When our delivery drone's box touches down, its winch line goes slack, and loose turns can spring off the spool. I want something that presses on the turns at every filling.

From the spool's axis: the turns lie at 19.75 mm radius when full and 9 mm at the core, between flanges 6 mm apart. The frame offers an upright face 40 mm to one side, from 1 mm below the axis to 13 mm above. It has two holes for 2.2 mm tapping screws, 3 and 9 mm above the axis. Over that face a window, 7 mm wide and 13 to 21 mm above the axis, leads in to the spool.

A newton or so is plenty; more would wear the braid. It's wet at times, and we build 20 winches a year.

A leaf spring follows the radius with no pivot. It is laser-cut from 0.3 mm stainless spring strip, 301, and bent once. The laser leaves its edges square and sharp, and they would cut the braid that carries the box. So before bending, the blank is deburred and its edges are rounded to 0.1 mm with a fine stone, all the way round and on both faces. The tip's corners are cut to a radius of 1 mm, as pointed ones would catch a loose turn, and the inner corners beside the tab to 0.3 mm, so that the stone gets past them.

A tab of 14 x 8 mm takes the two screws. Above it the strip narrows to 5 mm, so it runs between the flanges with 0.5 mm on each side, and turns inward through the window at the height of the full spool's top. The bend has a 1.5 mm inside radius, five times the thickness.

From bend to bare core the leaf must swing down 15 degrees. It is bent 20 degrees further than it sits on the full spool, so it still presses at the end. It touches the core about 44 mm from the bend; at 48 mm it is long enough.

On the full spool it is pushed back about 14 mm. The leaf alone has 0.1 N/mm, but the 7 mm of strip that stands between tab and bend gives too, which makes it 0.07 N/mm, or 1.0 N. On the bare core, 4 mm at 0.05 N/mm leaves 0.2 N. With the edges rounded, the bending stress on the full spool is 40 N mm / 0.074 mm³ = 540 MPa, which calls for hard spring strip.

The model, in build123d:

```python
"""Line keeper. A leaf that presses the turns down at every filling of the spool. Its tab lies on z = 0.

Drawn as it sits on the full spool, at 90 degrees; the free part is bent through 110 degrees.
x points up from the tab's lower edge, 1 mm below the spool's axis; z points toward the spool."""

from build123d import *

SMALL_CLEAR = 2.4
LINE_D = 0.5
LINE_R = 20
KEEPER_T = 0.3
KEEPER_W = 5
KEEPER_BEND = 1.5
KEEPER_EDGE = 0.1  # deburred and rounded before bending, to spare the braid
KEEPER_L = 48
KEEPER_Z = -1
KEEPER_TAB = (14, 8)
KEEPER_SCREWS = (4, 10)
KEEPER_KNEE = LINE_R - LINE_D / 2 - KEEPER_Z

t, r, knee = KEEPER_T, KEEPER_BEND, KEEPER_KNEE
with BuildPart() as keeper:
    with BuildSketch(Plane.XZ) as side:
        Polygon((1, 0), (knee + t, 0), (knee + t, KEEPER_L), (knee, KEEPER_L), (knee, t), (1, t), align=None)
        fillet(side.vertices().sort_by_distance((knee + t, 0, 0))[0], r + t)
        fillet(side.vertices().sort_by_distance((knee, t, 0))[0], r)
    extrude(amount=KEEPER_W / 2, both=True)
    with BuildSketch():
        RectangleRounded(*KEEPER_TAB, 1, align=(Align.MIN, Align.CENTER))
    extrude(amount=t)
    fillet(keeper.edges().filter_by(Axis.X).group_by(Axis.Z)[-1], 1)  # the tip's corners
    fillet(keeper.edges().filter_by(Axis.Z).sort_by_distance((KEEPER_TAB[0], 0, 0))[:2], t)  # the inner corners beside the tab
    fillet(keeper.edges().filter_by(Axis.Y).group_by(Axis.Z)[-1], KEEPER_EDGE)  # from the tip it runs on round the whole outline
    with Locations(*[(x, 0) for x in KEEPER_SCREWS]):
        Hole(SMALL_CLEAR / 2)

result = keeper.part
```
